A robot's wrist has a gear train in an oil bath on its left side. This part closes it.

Coordinates lie in the joint face, x forward, from the wrist's tilt axis.

- The face's outline is a 154 mm radius round (0, 0) and a 92 mm radius round (−225, 0), joined by tangents.
- Fourteen M6 threads: (135, ±49), (76, ±122), (−40, ±138), (−109, ±119), (−178, ±99), (−248, ±79), (−290, ±50).
- A 1 mm rubber gasket, 17 mm wide, follows the edge.
- Gears with tip radii of 107.5 at (0, 0), 55 at (−155, 29) and 40 at (−240, 0) stand 21 mm above the face; their shaft ends stand 25 mm, and the middle gear's hub, 66 mm across, stands 27.7 mm.
- Oil is filled and drained here through M18 × 1.5 taper plugs, one high and one low.
- The wrist reaches into car bodies: keep it low, with nothing to snag.
- 500 a year.

Fourteen screws and a gasket need a stiff, flat rim, and the gears need a hollow of uneven width. A sand casting in A356 gives both, is light at the end of the arm, and needs only its face milled and its holes drilled.

The outside rises in a crown from a 3 mm straight edge to 38 mm, so there is little to catch on a panel. The inside is 30 mm high over the shaft ends. With the gasket that leaves nearly 6 mm, but only 3 mm over the middle gear's hub, the tightest place. The middle gear's teeth pass the side wall with about 6 mm and the slope of the roof with 4 mm.

The rim is 18 mm wide at the joint, enough for the gasket and the screws. Each screw head sits in an 11 mm counterbore and clamps 8 mm of metal. Toward the edge the crown is only 12 mm high there, so a common 6 mm head would stand up to 2 mm over it: use screws with low heads, 4 mm high (DIN 7984).

Two thickened bosses at (−106, ±82) take the plugs. The roof alone, 8 mm thick, would hold too little of a taper thread. The bosses stand 1 mm over the crown's top, and about 5 mm out of its slope on the side toward the edge, where a steep side would catch on a panel. So the bosses' sides are sloped at 45° all round; toward the edge that makes a ramp about 10 mm long.

With the wrist level, the low plug leaves 45 mm of oil in the bath. To drain it, turn the wrist until this cover faces the floor; then only 5 mm stays, round the bosses' inner ends.

CAD program (CadQuery, mm):

```python
"""Left cover."""

import math
import cadquery as cq

CLEARANCE = {6: 6.6}
COUNTERBORE = {6: 11}
LEG_REAR_X, LEG_REAR_R, LEFT_R = -225, 92, 154
COVER_H, COVER_RIM, COVER_EDGE, COVER_GRIP, PLUG_BOSS = 38, 20, 3, 8, 14
COVER_CROWN = [(7, 15), (18, 27), (33, 35), (52, COVER_H)]
COVER_ROOM = [(19, 14), (24, 23), (44, 30)]
LEAN = math.degrees(math.asin((LEFT_R - LEG_REAR_R) / -LEG_REAR_X))


def polar(r, angle, x=0):
    return x + r * math.cos(math.radians(angle)), r * math.sin(math.radians(angle))


def leg_outline(z, inset=0):
    """The joint face's outline, drawn in by the inset: two arcs and their tangents."""
    nose, tail = LEFT_R - inset, LEG_REAR_R - inset
    return (
        cq.Workplane("XY", origin=(0, 0, z))
        .moveTo(*polar(nose, -90 - LEAN))
        .threePointArc(polar(nose, 0), polar(nose, 90 + LEAN))
        .lineTo(*polar(tail, 90 + LEAN, LEG_REAR_X))
        .threePointArc(polar(tail, 180, LEG_REAR_X), polar(tail, 270 - LEAN, LEG_REAR_X))
        .close()
    )


def stub(place, d, depth, foot):
    """A round cast boss whose top is the place's face."""
    return (
        cq.Workplane("XZ", origin=place)
        .polyline([(0, 0), (d / 2, 0), (d / 2 + foot, -depth), (0, -depth)])
        .close()
        .revolve(360, (0, 0, 0), (0, 1, 0))
    )


def cover_bolts():
    nose, tail = LEFT_R - 10, LEG_REAR_R - 10
    a, b = polar(nose, 90 + LEAN), polar(tail, 90 + LEAN, LEG_REAR_X)
    side = [(a[0] + (b[0] - a[0]) * k / 3, a[1] + (b[1] - a[1]) * k / 3) for k in range(4)]
    half = [polar(nose, 20), polar(nose, 58), *side, polar(tail, 142, LEG_REAR_X)]
    return [(x, s * y) for x, y in half for s in (-1, 1)]


def cover_skin(plugs):
    """Crowned, so that it carries on the round of the wrist."""
    sections = [leg_outline(z, inset).val() for inset, z in [(0, COVER_EDGE), *COVER_CROWN]]
    crown = cq.Workplane(obj=cq.Solid.makeLoft(sections))
    skin = leg_outline(COVER_EDGE).extrude(-COVER_EDGE).union(crown)
    for place in plugs:
        skin = skin.union(stub(place, 30, 12, 12))  # sloped at 45 degrees, so that it slides off a panel
    return skin


def cover_room(plugs):
    steps = [leg_outline(z, inset).val() for inset, z in [(COVER_RIM - 2, 0), *COVER_ROOM]]
    room = cq.Workplane(obj=cq.Solid.makeLoft(steps, True))
    for place in plugs:
        room = room.cut(stub(place, 36, PLUG_BOSS, -3))
    return room


LEFT_COVER_PLUGS = [(-106, s * 82, COVER_H + 1) for s in (-1, 1)]

cover = cover_skin(LEFT_COVER_PLUGS).cut(cover_room(LEFT_COVER_PLUGS))
cover = (
    cover.copyWorkplane(cq.Workplane("XY", origin=(0, 0, COVER_H)))
    .pushPoints(cover_bolts())
    .cboreHole(CLEARANCE[6], COUNTERBORE[6], COVER_H - COVER_GRIP)
)
# M18 x 1.5: the oil plugs
cover = (
    cover.copyWorkplane(cq.Workplane("XY", origin=(0, 0, COVER_H + 1)))
    .pushPoints([(x, y) for x, y, _ in LEFT_COVER_PLUGS])
    .hole(18, PLUG_BOSS + 3)
)

result = cover
```
